We need the right side member of a spray drone's frame, right as seen from in front of its nose. It links two corner posts and carries tank, battery and legs. Datum: mid-length, mid-height, on the outer face; y toward the rear.

- Posts lie on the outer face: M8 screws at y = ±297 and ±323, z = ±25.
- Legs lie on the inner face, centred at y = −240 and 190: four M6 screws each, at ±21.5 × ±17 mm, turned 21 degrees with their tops toward mid-length.
- Load cells stand on top, with M5 screws at y = −263, −248, 102 and 117; the battery cradle at y = 255 and 310. All are 10 mm in from the outer face, with the top at z = 40.
- The inner face is 20 mm from the outer.
- Rotor lift bends it upright with up to 485 N m; yawing twists it with an estimated 155 N m.
- Open air and chemical spray; 500 a year.

Twist rules out an open section: slit along its length, this one would be about 15 times softer. So the rail is a closed extrusion in 6061-T6, 80 × 20 mm and 670 mm long, sawn and drilled in a jig.

Bending gives 485 N m / 14.1 cm³ = 34 MPa. The 155 N m twist gives about 23 MPa of shear in the thinnest wall. The wall on the posts and the floor are 6 mm thick, to pass the twist into the screws. The roof is also 6 mm, enough to tap M5 for the load cells and cradle. The inner wall is 3 mm.

A screw through both walls would crush the hollow. Instead each one clamps only the wall on its neighbour, and its head passes in through a larger hole opposite: 14 mm for M8, 11 mm for M6. The rail is anodised.

CAD program (CadQuery, mm):

```python
"""Right rail. The origin is the brief's datum, but y runs toward the front here, so each y of the brief changes its sign."""

import math
import cadquery as cq

CLEAR = {3: 3.4, 4: 4.5, 5: 5.5, 6: 6.6, 8: 9.0}  # ISO 273
RAIL_H, RAIL_W, RAIL_WALL, RAIL_ROOF = 80, 20, 3, 6
LAP_WALL, RAIL_FLOOR = 6, 6  # the wall that is screwed to the posts, and the floor: with the roof they pass the frame's twist into the screws
LAP_HOLE, KEY_HOLES = 8.2, {5: 9.5, 6: 11, 8: 14}  # a screw's head passes the far wall, and clamps the near one
RAIL_X = 214
RAIL_HALF = 335
RAIL_BOLTS = [(y, z) for y in (297, 323) for z in (-25, 25)]
CELL_X = 204
CELL_Y = 236
CELL_BOLTS = (-61, -46)
CRADLE_BOLTS = (255, 310)
LEG_LEAN = 4.5
LEG_SPLAY = 21
HOOP_Y = -25
LEG_TOP_Y = 215
LEG_SOCKET_BOLTS = [(y, z) for y in (-21.5, 21.5) for z in (-17, 17)]
TANK_Y = -73


def rail_profile_solid():
    """Closed, so that it bears the arms' twist. x runs inward from the face that lies on the posts; the roof is thick enough to tap."""
    outer = (
        cq.Workplane("XZ")
        .center(RAIL_W / 2, 0)
        .rect(RAIL_W, RAIL_H)
        .extrude(RAIL_HALF, both=True)
        .edges("|Y")
        .fillet(0.5)
    )
    cavity = (
        cq.Workplane("XZ")
        .center((LAP_WALL + RAIL_W - RAIL_WALL) / 2, (RAIL_FLOOR - RAIL_ROOF) / 2)
        .rect(RAIL_W - RAIL_WALL - LAP_WALL, RAIL_H - RAIL_FLOOR - RAIL_ROOF)
        .extrude(RAIL_HALF, both=True)
        .edges("|Y")
        .fillet(1.5)
    )
    return outer.cut(cavity)


def leg_holes(end):
    """The (y, z) of a leg socket's screws; the socket is turned with the leg's splay, as seen on the rail's wall."""
    turn = -end * math.atan(math.tan(math.radians(LEG_SPLAY)) / math.cos(math.radians(LEG_LEAN)))
    middle = -(HOOP_Y + end * LEG_TOP_Y)
    return [
        (middle + y * math.cos(turn) - z * math.sin(turn), y * math.sin(turn) + z * math.cos(turn))
        for y, z in LEG_SOCKET_BOLTS
    ]


def wall_holes(points, outer_d, inner_d):
    """Holes through the outer wall, on the posts' side, and through the inner wall, on the legs' side."""
    outer = cq.Workplane("YZ").pushPoints(points).circle(outer_d / 2).extrude(LAP_WALL)
    inner = (
        cq.Workplane("YZ")
        .workplane(offset=RAIL_W - RAIL_WALL)
        .pushPoints(points)
        .circle(inner_d / 2)
        .extrude(RAIL_WALL)
    )
    return outer.add(inner).combine()


posts = [(end * y, z) for end in (1, -1) for y, z in RAIL_BOLTS]
legs = leg_holes(1) + leg_holes(-1)

# in the roof, for the load cells and the cradle
roof = [(RAIL_X - CELL_X, -(TANK_Y + end * (CELL_Y + y))) for end in (1, -1) for y in CELL_BOLTS]
roof += [(RAIL_X - CELL_X, -y) for y in CRADLE_BOLTS]
roof_holes = (
    cq.Workplane("XY")
    .workplane(offset=RAIL_H / 2 - RAIL_ROOF)
    .pushPoints(roof)
    .circle(5 / 2)
    .extrude(RAIL_ROOF)
)

result = (
    rail_profile_solid()
    .cut(wall_holes(posts, LAP_HOLE, KEY_HOLES[8]))
    .cut(wall_holes(legs, KEY_HOLES[6], CLEAR[6]))
    .cut(roof_holes)
)
```
